Each support leg of a driverless stacker ends in a pair of cheeks that hold the pivot pin of its wheel bogie. Design one cheek, to serve on either side.

Everything is measured from the pin's axis, which is 37 above the floor. The leg is a box 120 wide and 50 high with 10 mm walls and 12 mm corner radii. It ends 100 in front of the axis, with its underside 12 below the axis and its top 38 above. The 20 mm pin passes through both cheeks and is as long as the leg is wide. A 5 mm spring pin, 36 long, locks it in each cheek and must come out with a punch. The bogie's links turn between the cheeks and are 98 wide over their outsides. The lowered fork passes 45 above the axis.

A leg carries 5.6 kN, shared by its two cheeks. The floor is indoor concrete with 5 mm joints. Volume: 160 a year.

The cheek carries on the leg's side wall, so it is 10 mm S355 plate, laser-cut and butt-welded in line with that wall. This leaves 1 mm beside the links. Beside the weld the plate sees 2.8 kN x 100 / (10 x 50² / 6) = 67 MPa. The leg's rounded corners shorten the weld itself, which raises this to about 95 MPa there.

The pin sits low in the leg's height. If the lower edge ran straight on, only 2 mm would remain under the 20 mm hole. The edge therefore drops to 22 below the axis, which leaves 12 under the hole and 15 to the floor. The plate ends 28 behind the axis, with rounded corners.

The spring pin's 5 mm hole runs vertically through the full height, so a punch can drive the pin right out. The pair is reamed in line after welding, because welding would pull two finished holes out of line.

The model, in OpenSCAD:

```openscad
// Leg cheek.

$fn = 96;

GROUND_CLEARANCE = 25;
LEG_H = 50;
LEG_WALL = 10;
LEG_END = 1500;
BOGIE_Y = 1600;
PIN_D = 20;
ROLL_PIN_D = 5;
LOAD_D = 74;
CHEEK_REACH = 28;

low = GROUND_CLEARANCE - LOAD_D / 2;
high = GROUND_CLEARANCE + LEG_H - LOAD_D / 2;
root = LEG_END - BOGIE_Y;
belly = -22;
belly_r = 10;
top_r = 20;
eps = 0.01;

// A quarter circle about (x, y), counterclockwise from the angle start.
function quarter(x, y, r, start) =
    [for (i = [0 : $fn / 4])
        let (a = start + i * 360 / $fn)
        [x + r * cos(a), y + r * sin(a)]];

module outline() {
    polygon(concat(
        [[root, low], [root / 2, low], [-CHEEK_REACH, belly]],
        quarter(CHEEK_REACH - belly_r, belly + belly_r, belly_r, -90),
        quarter(CHEEK_REACH - top_r, high - top_r, top_r, 0),
        [[root, high]]
    ));
}

difference() {
    linear_extrude(LEG_WALL) outline();

    // Pin
    translate([0, 0, -eps])
        cylinder(d = PIN_D, h = LEG_WALL + 2 * eps);

    // Roll pin, across the pin
    translate([0, belly - eps, LEG_WALL / 2])
        rotate([-90, 0, 0])
            cylinder(d = ROLL_PIN_D, h = high - belly + 2 * eps);
}
```
